Design the gear on the motor that swings a robot round its base. All positions run along the motor's shaft from its flange face.

- Shaft: 22 mm, ending at 43. A 6 mm wide key stands 2.5 proud from 21 to 43; before that the shaft is round.
- Mating gear: module 2, 80 teeth, 20° pressure angle, hardened, teeth from 23 to 41, centre distance 102 mm.
- Room: a round bore of 54 mm, from 7 to 46.

The motor gives 9 N m lasting and 22.5 N m at its peak, turns at up to 4000 rpm and reverses all day. The gear runs in grease. It must not creep along the shaft, and it has to come off when the motor is changed. Some backlash is needed, since the centre distance isn't adjustable. 600 a year.

Centre distance and module leave 102 - 80 = 22 mm of pitch radius, so 22 teeth. The teeth are 22 wide, from 21 to 43, and overlap the mating gear by 2 mm at each end.

At the peak the tooth force is 22.5 / 0.022 = 1020 N, and the root stress about 1020 / (18 x 2 x 0.33) = 86 MPa. Wear matters more than strength at 4000 rpm, so the gear is 16MnCr5, turned, hobbed, case-hardened and ground in the bore. Each tooth is 0.1 mm thinner than nominal, for backlash.

A set screw can't go through the teeth. A hub of 36 mm, 12 long, reaches back over the round part of the shaft and takes an M6 screw, a quarter turn from the keyway. The hub ends 9 mm from the flange, inside the bore.

The keyway is broached right through. Above it 5.8 mm of metal is left under the tooth roots, nearly three modules.

The part in CadQuery (millimetres):

```python
"""J1 pinion, on the motor that swings the robot round its base. z runs along the shaft, away from the motor; z = 0 lies 21 mm from the flange face."""

import math
import cadquery as cq

# A spur gear; thinned: what comes off each tooth for backlash, in modules.
module, teeth, width, bore, thinned = 2, 22, 22, 22, 0.05


def polar(r, angle):
    return r * math.cos(math.radians(angle)), r * math.sin(math.radians(angle))


KEY = (6, 2.5)  # DIN 6885: width, height over the shaft
LEAD_IN = 0.5
PINION_HUB = (36, 12, 6)  # d, length, set screw

pitch, pressure = module * teeth / 2, math.radians(20)
base, tip, root = pitch * math.cos(pressure), pitch + 1.05 * module, pitch - 1.25 * module
tip_d = module * (teeth + 2)
step = 360 / teeth


def half(r):
    lean = math.acos(min(base / r, 1))
    return math.degrees((math.pi / 2 - thinned) / teeth + math.tan(pressure) - pressure - math.tan(lean) + lean)


def tooth_gaps():
    """All round an involute spur gear, 20 degrees, with a tooth on +x; the blank trims its tips."""
    gaps = cq.Workplane("XY").circle(tip_d).moveTo(*polar(root, -half(root)))
    for k in range(teeth):
        rising, falling = (
            [polar(r, k * step + sense * half(r)) for r in (root, base, (base + tip) / 2, tip)]
            for sense in (-1, 1)
        )
        gaps = (
            gaps.lineTo(*rising[1])
            .threePointArc(rising[2], rising[3])
            .threePointArc(polar(tip, k * step), falling[3])
            .threePointArc(falling[2], falling[1])
            .lineTo(*falling[0])
            .threePointArc(polar(root, (k + 0.5) * step), polar(root, (k + 1) * step - half(root)))
        )
    return gaps.close().extrude(width)


d, length, size = PINION_HUB
hub_r, tip_r, bore_r = d / 2, tip_d / 2, bore / 2

# The outside as (radius, z), from its start to its end, then the bore
profile = [
    (hub_r - LEAD_IN, -length),
    (hub_r, -length + LEAD_IN),
    (hub_r, 0),
    (tip_r - LEAD_IN, 0),
    (tip_r, LEAD_IN),
    (tip_r, width - LEAD_IN),
    (tip_r - LEAD_IN, width),
    (bore_r + LEAD_IN, width),
    (bore_r, width - LEAD_IN),
    (bore_r, -length + LEAD_IN),
    (bore_r + LEAD_IN, -length),
]
part = cq.Workplane("XZ").polyline(profile).close().revolve(360, (0, 0, 0), (0, 1, 0))
part = part.cut(tooth_gaps())

# The hub's keyway, toward +x
key_width, high = KEY
keyway = cq.Workplane("XY", origin=(0, 0, -length)).box(
    bore_r + high + 0.2, key_width, length + width, centered=(False, True, False)
)
part = part.cut(keyway)

# For the set screw, a quarter turn from the key
set_screw = cq.Workplane("XZ", origin=(0, 0, -length / 2)).circle(size / 2).extrude(-(hub_r + 2))
part = part.cut(set_screw)

result = part
```
